Design the main shell of a one-piece prosthetic thumb, 120 a year. Datum: the bend pin; x to the tip, y to the back, z along the pin.

- Drive block inside: 12.5 mm wide, x -7.5 to 19.5, y up to 15.5. Its foot lies at y -2.5 with an M2 thread at x 17; round the pin its cheeks drop to y -4.4. Its 10 mm motor runs at y 9.25 to x 47.
- The base's arm, 6.4 mm wide, 6 mm high and 8.4 mm over its bushes, enters from the root. With the thumb open it leans 12° to the gripping side, and it swings 97° further that way. On the pin it carries a worm wheel, 13.7 mm across and 4 mm wide: the thumb slides on 1.4 mm too far to the back, then drops into mesh.
- Bend pin: M5 end on the -z side, from z -6.25 to -10.6, in a 6 mm insert.
- Lead: 1.6 mm, at z 7.2.
- Back cover: takes over above y 11.5 as far as x 59, and above y 5.8 at the root; M2 screw at x 56.
- Grip pad: 1.5 mm thick, ten barbed studs 3.2 mm long.
- The root turns in a fork 23.6 mm wide, with its floor 11.4 mm from the pin.

Load: 31 N at the tip, x 64. Splashes.

This shell is mostly cavities: drive pocket, lead channel, arm slot and ten undercut stud holes. No simple mould releases those, so it is printed in PA12 powder.

The skin is 22.6 mm wide at the root, which leaves 0.5 mm each side in the fork, and tapers to a domed tip at x 64. The drive's pocket has 0.2 mm clearance per side. The arm's slot is 7.4 mm wide, and 9 mm at the root where the bushes go in.

Gripping lifts the tip, so the floor presses on the block's tail and the root pulls on the pin: 31 × (64 - 19.5) / 19.5 = 71 N. The M5 insert in the cheek takes that, and the M2 screw at x 17 only keeps the block seated, through a 3 mm floor. The other cheek stays closed, because the lead runs there.

The pad lies flush in a recess and covers the screw. An insert hole at x 56 takes the cover's screw.

The part in CadQuery (millimetres):

```python
"""Thumb body."""

import math
import cadquery as cq

CLEAR = {2: 2.2, 2.5: 2.7, 3: 3.4, 4: 4.5}
SINK = 2.24  # ISO 10642 head across, in diameters
INSERT_WALL, INSERT_L = 0.5, 4  # heat-set inserts, and the length of the M2 one
MODULE = 0.5
TEETH = 25
WORM_PITCH_D = 6
CENTRES = (MODULE * TEETH + WORM_PITCH_D) / 2
WHEEL_W = 4
WHEEL_ROOM = 7.2
MOTOR_D = 10
MOTOR_FACE = -12
MOTOR_L = 35
CARRIER_NOSE, CARRIER_TAIL, CARRIER_FOOT, CARRIER_TOP = 7.5, -19.5, -2.5, 15.5
CARRIER_W = 12.5
CARRIER_ROUND = 6
CHEEK_DROP = -4.4
FOOT_SCREWS = (-10.2, -17)
THUMB_INSERT_D = 6
CORE_W = 6.4
CORE_H = 6
SLOT_W = 9
SHELL_GAP = 0.5  # between printed shells that move past each other
STUD_NECK, STUD_HEAD, STUD_NECK_L, STUD_L = 2.6, 3.6, 1.6, 3.2
THUMB_OPEN = 12
THUMB_RANGE = 97
CUP_R = 14.8
LEAD_WAY = (8.3, 7.2)
THUMB = [
    (-10, -1, 12.5, 5.5, 2.6), (-8.9, -4.5, 15.7, 8.6, 2.8), (-5.5, -8.8, 17.4, 10.8, 2.8), (-1, -10.8, 17.6, 11.3, 2.8),
    (4, -10.3, 17.6, 11, 2.8), (9, -8.9, 17.6, 10.3, 2.8), (20, -7.8, 17.5, 10.2, 2.7), (32, -4, 17.2, 10, 2.4),
    (44, -1.8, 16.8, 9.8, 2.3), (52, -1.3, 16, 9.3, 2.2),
]
THUMB_TIP, THUMB_PAD_T = 12, 1.5
THUMB_STUDS = [(12.5, -3.5), (12.5, 3.5), (25, 0), (33, -4), (33, 4), (44, -4), (44, 4), (54.5, -3), (54.5, 3), (59, 0)]
MESH_DROP = 1.4  # the worm drops into mesh as the thumb is fitted
THUMB_PAD_START = [(11, -15), (10.6, -8), (9, 1), (8.6, 9)]
THUMB_PAD_EDGE = [THUMB_PAD_START[-1], (20, 7.5), (30, 2), (40, 1.6), (49, 3.4), (56, 8.5), (67, 10.5)]
THUMB_COVER = [(-14, 5.8), (-4, 5.8), (4, 11.5), (59, 11.5), (59, 22), (-14, 22)]
THUMB_SEAT, THUMB_SCREWS = -5.5, [(0, 17.5), (56, 14)]
LEAD_D = 1.6  # a motor's lead: two cores of AWG 28 (0.6) and four of AWG 32 (0.4), laid up to 1.4, in a PTFE wrap


def corner(radius, angle, start=(0, 0)):
    a = math.radians(angle)
    return start[0] + radius * math.cos(a), start[1] + radius * math.sin(a)


def slab(corners, z0, z1):
    """A polygon drawn out between two levels."""
    return cq.Workplane("XY").workplane(offset=z0).polyline(corners).close().extrude(z1 - z0)


def block(x, y, z):
    """A box between pairs of limits."""
    return cq.Workplane("XY").box(x[1] - x[0], y[1] - y[0], z[1] - z[0], centered=False).translate((x[0], y[0], z[0]))


def turned(profile):
    """A profile of (radius, z) revolved about z."""
    return cq.Workplane("XZ").polyline(profile).close().revolve(360, (0, 0, 0), (0, 1, 0))


def facing(at, out):
    """The place of a screw or hole at a point, with z pointing out of the work."""
    return cq.Location(cq.Plane(origin=at, normal=out))


def sunk(size, depth, above):
    """A clearance hole for a countersunk screw whose head ends at z = 0."""
    head, hole = SINK * size / 2, CLEAR[size] / 2
    return turned([(0, above), (head, above), (head, 0), (hole, hole - head), (hole, -depth), (0, -depth)])


def insert_hole(size=2, length=INSERT_L):
    seat, tip = size / 2 + INSERT_WALL, size / 2 + 0.1
    return turned([(0, 0), (seat, 0), (seat, -length), (tip, -length), (tip, -length - 1), (0, -length - 1)])


def running(steps):
    """Running totals of steps, from 0."""
    totals = [0]
    for step in steps:
        totals.append(totals[-1] + step)
    return totals


def eased(rows, count):
    """Rows at even steps, on curves that pass through the given ones and never overshoot them."""
    steps = [math.hypot(b[0] - a[0], 0.7 * max(abs(v - u) for u, v in zip(a[1:4], b[1:4]))) for a, b in zip(rows, rows[1:])]
    rates = [[(v - u) / step for u, v in zip(a, b)] for a, b, step in zip(rows, rows[1:], steps)]
    slopes = [rates[0], *([2 * p * q / (p + q) if p * q > 0 else 0 for p, q in zip(a, b)] for a, b in zip(rates, rates[1:])), rates[-1]]
    marks, out = running(steps), []
    for i in range(count):
        run = marks[-1] * i / (count - 1)
        k = min(sum(mark <= run for mark in marks), len(steps)) - 1
        t, h = (run - marks[k]) / steps[k], steps[k]
        weights = ((1 + 2 * t) * (1 - t) ** 2, t * (1 - t) ** 2 * h, t * t * (3 - 2 * t), t * t * (t - 1) * h)
        out.append([sum(w * v for w, v in zip(weights, column)) for column in zip(rows[k], slopes[k], rows[k + 1], slopes[k + 1])])
    return out


def walled(rows, wall, signs):
    """Rows moved inward by a wall; signs say which way each size moves."""
    out = []
    for k, row in enumerate(rows):
        a, b = rows[max(k - 1, 0)], rows[min(k + 1, len(rows) - 1)]
        moved = [row[i] + sign * wall * math.hypot(1, (b[i] - a[i]) / (b[0] - a[0]) * (i < 5)) for i, sign in enumerate(signs, 1)]
        out.append((row[0], *moved, *row[len(signs) + 1:]))
    return out


def dome(depth):
    """Steps that close a rounded end: how far along, and what share of the section is left."""
    return [(depth * math.cos(math.radians(a)), math.sin(math.radians(a))) for a in (70, 52, 36, 20, 6)]


def superellipse(angle, fullness):
    """A point of a unit section: fullness 2 is a circle, 6 nearly a square."""
    c, s = math.cos(math.radians(angle)), math.sin(math.radians(angle))
    reach = (abs(c) ** fullness + abs(s) ** fullness) ** (-1 / fullness)
    return reach * c, reach * s


def spaced(loop, count):
    """Evenly spaced points along a closed run of points."""
    run, points = running(map(math.dist, loop, loop[1:])), []
    for k in range(count):
        s = run[-1] * k / count
        i = sum(mark <= s for mark in run) - 1
        t = (s - run[i]) / (run[i + 1] - run[i])
        points.append(tuple(p + (q - p) * t for p, q in zip(loop[i], loop[i + 1])))
    return points


def oval(a0, a1, half, fullness, count):
    """A section from a0 to a1 and half to each side."""
    unit = [superellipse(angle, fullness) for angle in range(180, 541, 2)]
    return spaced([((a0 + a1) / 2 + c * (a1 - a0) / 2, s * half) for c, s in unit], count)


def skin(rings):
    """One smooth solid through closed rings of points."""
    return cq.Solid.makeLoft([
        cq.Wire.assembleEdges([
            cq.Edge.makeSpline([cq.Vector(*p) for p in ring], periodic=True, parameters=list(range(len(ring) + 1)))
        ])
        for ring in rings
    ])


def thumb_skin(wall=0):
    """The outside of the thumb, or the surface under its pad."""
    rows = walled([r for r in THUMB if r[0] > 0], wall, (1, -1, -0.7)) if wall else THUMB
    u, w0, w1, half, n = rows[-1]
    mid = (w0 + w1) / 2
    rows = rows + [(u + along, mid + (w0 - mid) * size, mid + (w1 - mid) * size, half * size, n) for along, size in dome(THUMB_TIP - wall)]
    return skin([[(u, -w, z) for w, z in oval(-w1, -w0, half, n, 16)] for u, w0, w1, half, n in eased(rows, 32)])


def thumb_pad_zone():
    """The pad wraps the thumb at its root and at its tip, and leaves both edges bare between."""
    return (
        cq.Workplane("XY")
        .moveTo(*THUMB_PAD_START[0])
        .spline(THUMB_PAD_START[1:], includeCurrent=True)
        .spline(THUMB_PAD_EDGE[1:], includeCurrent=True)
        .lineTo(THUMB_PAD_EDGE[-1][0], THUMB_PAD_START[0][1])
        .close()
        .extrude(15, both=True)
    )


def stud():
    """A barbed stud under a pad, which is pushed into its undercut socket."""
    neck, head = STUD_NECK / 2, STUD_HEAD / 2
    return turned([(0, -STUD_L), (neck, -STUD_L), (neck, STUD_NECK_L - 0.3), (head, STUD_NECK_L),
        (head, STUD_NECK_L + 0.4), (neck - 0.4, STUD_L), (0, STUD_L)])


def stud_place(body, u, z):
    """Where a line along y first meets a body."""
    inside = cq.Edge.makeLine(cq.Vector(u, -20, z), cq.Vector(u, 30, z)).intersect(body)
    return facing((u, min(v.Y for v in inside.Vertices()), z), (0, 1, 0))


def thumb_room():
    """Room for the drive block (the carrier), the motor and its lead."""
    half, lead_z, end, split = CARRIER_W / 2 + 0.2, LEAD_WAY[1], MOTOR_L - MOTOR_FACE + 6.2, THUMB_COVER[2][1]
    lead_top = lead_z + LEAD_D / 2 + 0.2
    motor_r = MOTOR_D / 2 + 0.4
    room = (
        block((-CARRIER_NOSE - 0.3, 0.3 - CARRIER_TAIL), (CARRIER_FOOT, CARRIER_TOP), (-half, half))
        .edges("|X and >Y").fillet(CARRIER_ROUND)
        .cut(slab([(-CARRIER_NOSE - 1.3, 12.9), (-CARRIER_NOSE - 1.3, 18), (3.8 - CARRIER_NOSE, 18)], -9, 9))
        .union(slab([(-CARRIER_NOSE - 0.3, CENTRES), (-CARRIER_NOSE - 0.3, 0), (-3.7, CHEEK_DROP - 0.3), (3.2, CHEEK_DROP - 0.3),
            (7, CARRIER_FOOT), (0.3 - CARRIER_TAIL, CARRIER_FOOT), (0.3 - CARRIER_TAIL, split), (4, split)], -half, half))
        .union(cq.Workplane("XY").cylinder(CORE_W + 2 * SHELL_GAP, WHEEL_ROOM))
        .union(cq.Workplane("XY", origin=(0, -MESH_DROP, 0)).cylinder(WHEEL_W + 0.8, WHEEL_ROOM))
    )
    motor = (
        cq.Workplane("YZ", origin=(-CARRIER_TAIL, 0, 0))
        .moveTo(split, -motor_r)
        .lineTo(CENTRES, -motor_r)
        .threePointArc((CENTRES - motor_r, 0), (CENTRES, motor_r))
        .lineTo(split, motor_r)
        .close()
        .extrude(end + CARRIER_TAIL)
    )
    # The lead runs back beside the motor and the carrier, and leaves through a slot as wide as the thumb's range
    start = 180 + THUMB_OPEN - 48
    return (
        room.union(motor)
        .union(slab([(-2, -2), (4, -1), (20, 4.5), (end, 6), (end, split), (20, split), (4, 6), (-2, 3)], 3, lead_z - 0.1))
        .union(slab([(-2, -2), (4, -1), (20, 4.5), (36, 5.5), (36, 8.5), (20, 8), (4, 4), (-2, 3)], 3, lead_top))
        .union(slab([(2, 0), corner(16, start), (-16, -3), corner(16, start + THUMB_RANGE + 18)], lead_z - LEAD_D / 2 - 0.2, lead_top))
    )


def thumb_foot_screw():
    return facing((-FOOT_SCREWS[1], THUMB_SEAT, 0), (0, -1, 0))


def thumb_insert():
    return facing((THUMB_SCREWS[1][0], THUMB_COVER[3][1], 0), (0, 1, 0))


closed, half = 180 + THUMB_OPEN + THUMB_RANGE, CORE_W / 2 + SHELL_GAP
flank = corner(CORE_H / 2 + SHELL_GAP, closed + 90)
under_pad = thumb_skin(THUMB_PAD_T)
socket = stud().val()
studs = cq.Compound.makeCompound([socket.moved(stud_place(under_pad, u, z)) for u, z in THUMB_STUDS])

body = (
    cq.Workplane(obj=thumb_skin())
    .cut(thumb_pad_zone().cut(cq.Workplane(obj=under_pad)))
    .cut(studs)
    .cut(slab(THUMB_COVER, -15, 15))
    .cut(thumb_room())
)
# Open slot in which the base's arm sweeps, wider where its bushes go in
body = body.cut(slab([(0, 7), (-14, 7), (-14, -14), corner(14, closed, flank), flank], -half, half))
body = body.cut(block((-14, 0), (-4.6, 7), (-SLOT_W / 2, SLOT_W / 2)))
body = body.cut(cq.Workplane(obj=sunk(2, 4, 5).val().moved(thumb_foot_screw())))
body = body.cut(cq.Workplane(obj=insert_hole().val().moved(thumb_insert())))
# The pin screws into an insert in the cheek on the -z side and takes the grip's moment off the screw; the lead's side is closed
body = body.cut(cq.Workplane("XY", origin=(0, 0, -CARRIER_W / 2)).circle(THUMB_INSERT_D / 2).extrude(-CUP_R))

result = body
```
